The top deck of a satellite has a round opening, 265 mm in radius. A rocket motor is lowered through it and lifting slings pass it, and both can catch the edge of the deck's 0.8 mm aluminium skin. The opening needs an edging on its upper face.

Requirements:
- follow the opening's edge without narrowing it;
- the deck comes in two halves with a 1 mm seam across the middle, and each half is finished on its own bench, so nothing may bridge the seam;
- leave free a ring of threaded inserts, flush with the skin, that begins at radius 277 mm;
- no holes in the skin;
- full sunlight in vacuum, beside a deck of gold-dyed anodising that it should match in colour and in how it sheds heat;
- one satellite a year, so one opening.

Two half rings follow from the two half decks. Each is flat bar, 10 x 4 mm, rolled on edge to an inner radius of 265 mm. The outer edge comes to 275 mm, 2 mm short of the inserts.

Rolling on edge stretches the outer fibre by 5/270, or 1.9%, which 6063 takes. A strip also wastes less than a ring cut from plate, where the middle would be scrap.

Each half spans 179.6 degrees and sits turned by 0.2. Its ends then stop 0.9 mm from the seam's centre line, just inside the deck's own edge at 0.5 mm, and can't touch as the halves are brought together.

It is glued down, so the skin needs no holes. Anodised and dyed gold like the deck, it radiates heat, which gold plate would not.

Left square and sharp, the bar's upper edges would chafe a passing sling. They are rounded to 1 mm, at the ends too, before the bar is anodised.

The model, in build123d:

```python
"""Bore rim."""

from build123d import *

UPPER_BORE_R = 265
RIM_T = 4
RIM_GAP = 0.2
RIM_ROUND = 1  # of the upper edges, which slings pass
BORE_RIM = (UPPER_BORE_R, 10)


def outline(*points, plane=Plane.XY):
    """A closed sketch. A third number chamfers that corner; if negative, it rounds it."""
    with BuildSketch(plane) as sketch:
        Polygon(*[p[:2] for p in points], align=None)
        for x, y, size in (p for p in points if len(p) > 2):
            corner = sketch.vertices().sort_by_distance((x, y, 0))[0]
            if size > 0:
                chamfer(corner, size)
            else:
                fillet(corner, -size)
    return sketch.sketch


def section(*points):
    """Half of a round piece's section, as (radius, height)."""
    return outline(*points, plane=Plane.XZ)


def rim_strip(inner, width):
    """Half a ring of flat bar, bonded along an edge of the upper deck. It sits turned by RIM_GAP."""
    with BuildPart() as rim:
        revolve(section((inner, 0), (inner + width, 0), (inner + width, RIM_T), (inner, RIM_T)), revolution_arc=180 - 2 * RIM_GAP)
        fillet(rim.faces().sort_by(Axis.Z)[-1].edges(), RIM_ROUND)
    return rim.part


result = rim_strip(*BORE_RIM)
```
